- Holds two or three thin wires flat on a metal face inside a vacuum stage.
- Datum: the M2 screw's axis on that face.
- Wires: 0.8 mm over polyimide insulation, side by side, centred 4.5, 5.4 and 6.3 from the screw.
- Screw head: 3.8 mm across.
- Room at the tightest place: a wall 7.1 from the screw on the wires' side, an edge 4.9 away on the other.
- The wires must not creep, and their insulation must not be cut. Nothing pulls on them in service.
- Bake at 120 °C, 10⁻⁷ hPa, so no plastic ties or glue.
- Five per stage, 750 a year.

A small metal finger does this with one screw. It is cut by laser from 0.4 mm stainless 304, 5 mm wide, and bent twice by 45°. At 750 a year a stamping die would not pay.

The foot lies flat under the screw head and runs 2.2 mm before the first bend, just past the head's 1.9 mm radius. The toe then lies level 0.7 mm above the face. On 0.8 mm wires that is a nip of 0.1 mm, enough to grip the insulation. The toe is flat and 5 mm wide, so it spreads its force along the wire. Its two side edges lie across the wires, though, and left sharp from the laser they could cut the insulation. So the blanks are tumbled before bending until every edge is free of burr and rounded by at least 0.1 mm, which is as deep as the nip. The program draws this round along the underside, where the wires lie.

It ends 6.9 mm from the screw. That covers the outermost wire, whose far side is at 6.7 mm, and stays 0.2 mm off the wall. The bends have an inner radius of one thickness, which soft 304 takes without cracking.

CAD program (CadQuery, mm):

```python
"""Wire clip."""

import math
import cadquery as cq

CLEAR = {2: 2.4, 3: 3.4, 4: 4.5}
WIRE_D = 0.8
CLIP_T, CLIP_W, CLIP_HEEL, CLIP_FOOT, CLIP_ANGLE, CLIP_NIP = 0.4, 5, 2, 2.2, 45, 0.1  # the toe is bent so far into the insulation
WIRE_TOE = 6.9
CLIP_ROUND = 0.1  # least round of all edges, by tumbling the blank; as deep as the nip


def clip_slant(d):
    """Length of the straight between a clip's two bends, whose inner radius is one thickness."""
    angle = math.radians(CLIP_ANGLE)
    return (d - CLIP_NIP - 3 * CLIP_T * (1 - math.cos(angle))) / math.sin(angle)


d = WIRE_D
toe = WIRE_TOE

angle = math.radians(CLIP_ANGLE)
across, up = math.sin(angle), 1 - math.cos(angle)  # a bend's run and rise, per unit of radius
inner, outer = CLIP_T, 2 * CLIP_T
slant = (clip_slant(d) * math.cos(angle), clip_slant(d) * math.sin(angle))
level = CLIP_FOOT + (inner + outer) * across + slant[0]  # where the toe's straight begins

result = (
    cq.Workplane("XZ")
    # underside, from heel to toe
    .moveTo(-CLIP_HEEL, 0)
    .lineTo(CLIP_FOOT, 0)
    .tangentArcPoint((outer * across, outer * up))
    .line(*slant)
    .tangentArcPoint((inner * across, inner * up))
    .lineTo(toe, d - CLIP_NIP)
    # top, back to the heel
    .lineTo(toe, d - CLIP_NIP + CLIP_T)
    .lineTo(level, d - CLIP_NIP + CLIP_T)
    .tangentArcPoint((-outer * across, -outer * up))
    .line(-slant[0], -slant[1])
    .tangentArcPoint((-inner * across, -inner * up))
    .lineTo(-CLIP_HEEL, CLIP_T)
    .close()
    .extrude(CLIP_W / 2, both=True)
    .edges("|X")
    .edges(">>Z[-2]")
    .fillet(CLIP_ROUND)  # the toe's lower side edges, which cross the wires; it runs on along the bends and foot
    .faces("<Z")
    .workplane(origin=(0, 0, 0))
    .hole(CLEAR[2])
)
```
